Each leg of a walking robot turns about a vertical axis in a crossed roller bearing, 30 × 41 × 5, under the pelvis deck. This part holds the bearing's outer race up against the deck, in a recess 1 mm deep, and must pass on 34 N m of tilt. From the axis, the deck has M3 threads at ±18.5 across and ±21 fore and aft. The outer race begins at 35.5 diameter, and a boss of 34 turns inside it. Below, a bar swings with the leg, 5.7 under the deck, within a circle of 70. Two pieces are needed a year.

The race must be clamped, not just held, or the leg rattles. The seat is therefore 3.8 deep: with 1 mm of the bearing in the deck, 4 mm stands out, so the ring stays 0.2 off the deck and the screws press on the race alone.

The bore of 37 clears the turning boss and leaves a lip 2 wide and 1.2 thick under the race. Tilt loads it with 34,000 / (π × 19.5²) = 28 N/mm at the worst place, about 120 MPa in bending. Screw tension adds to that, so the screws are tightened with care, to 0.55 N m. Each then pulls with about 550 / (0.2 × 3) = 920 N, and the four press on the lip with 4 × 920 / (π × 39) = 30 N/mm, enough to keep the race clamped at full tilt. That is another 125 MPa, 245 in all, which a lip of 6061-T6 would bear, as it yields at 276.

The ring's sides would not. Beside the seat they are only 3.5 wide, and they bend between the screws, 21 from the middle, and the race, whose pressure lies 12.4 from it on average: 2 × 920 × (21 − 12.4) = 15,800 N mm on the two. With the lip, each side has a section modulus of about 16 mm³, so clamping alone puts 490 MPa on them. Tilt to one side, whose load lies 9.8 from the middle on average, adds up to 28 × 19.5 × (21 − 9.8) / 16 = 380, which makes 870. In 6061-T6 the ring therefore fails its task. It must be made of 17-4PH stainless steel, hardened to H900, which yields at 1,170. At 1 N m, usual for M3, even that would be overloaded, at about 1,280, so the limit of 0.55 N m stays.

The ring is 5 thick and its lower face is 0.5 above the swinging bar, so the screw heads must be sunk. I mill it from plate, 48 × 54 with rounded corners that stay within the 70 circle, and bore the seat in the same clamping.

CAD program (FreeCAD, mm):

```python
"""Yaw ring."""

import FreeCAD as App
import Part
from FreeCAD import Vector

SIDES = (1, -1)  # the robot's left and right
CLEAR_M3 = 3.4
CSINK_M3 = 6.72
LEAD_IN = 0.3
BEARING_D = 41
BEARING_T = 5
OUTER_SHOULDER = 37
BEARING_SUNK = 1
BEARING_NIP = 0.2  # the seat is this much shallower than what stands out of the deck, so that the screws clamp the outer race
RING_W, RING_L, RING_T, RING_R, RING_SEAT = 48, 54, 5, 5, BEARING_T - BEARING_SUNK - BEARING_NIP
RING_SCREWS = [(s * 18.5, t * 21) for s in SIDES for t in SIDES]


def make_yaw_ring():
    """Clamps a yaw bearing's outer ring up against the pelvis deck, and stays clear of the deck itself.
    Drawn as fitted: the bearing's axis is z, the ring's lower face z = 0, and the deck's underside z = 5.2."""
    ring = Part.makeBox(RING_W, RING_L, RING_T, Vector(-RING_W / 2, -RING_L / 2, 0))
    ring = ring.makeFillet(RING_R, [e for e in ring.Edges if e.BoundBox.ZLength > RING_T / 2])
    ring = ring.cut(Part.makeCylinder(OUTER_SHOULDER / 2, RING_T))
    ring = ring.cut(Part.makeCylinder(BEARING_D / 2, RING_SEAT, Vector(0, 0, RING_T - RING_SEAT)))

    top_edges = [e for e in ring.Edges if abs(e.CenterOfMass.z - RING_T) < 0.01]
    ring = ring.makeChamfer(LEAD_IN, [max(top_edges, key=lambda e: e.Length)])

    for x, y in RING_SCREWS:
        ring = ring.cut(Part.makeCylinder(CLEAR_M3 / 2, RING_T, Vector(x, y, 0)))
        sink_depth = (CSINK_M3 - CLEAR_M3) / 2
        ring = ring.cut(Part.makeCone(CSINK_M3 / 2, CLEAR_M3 / 2, sink_depth, Vector(x, y, 0)))
    return ring


result = make_yaw_ring()
Part.show(result)
```
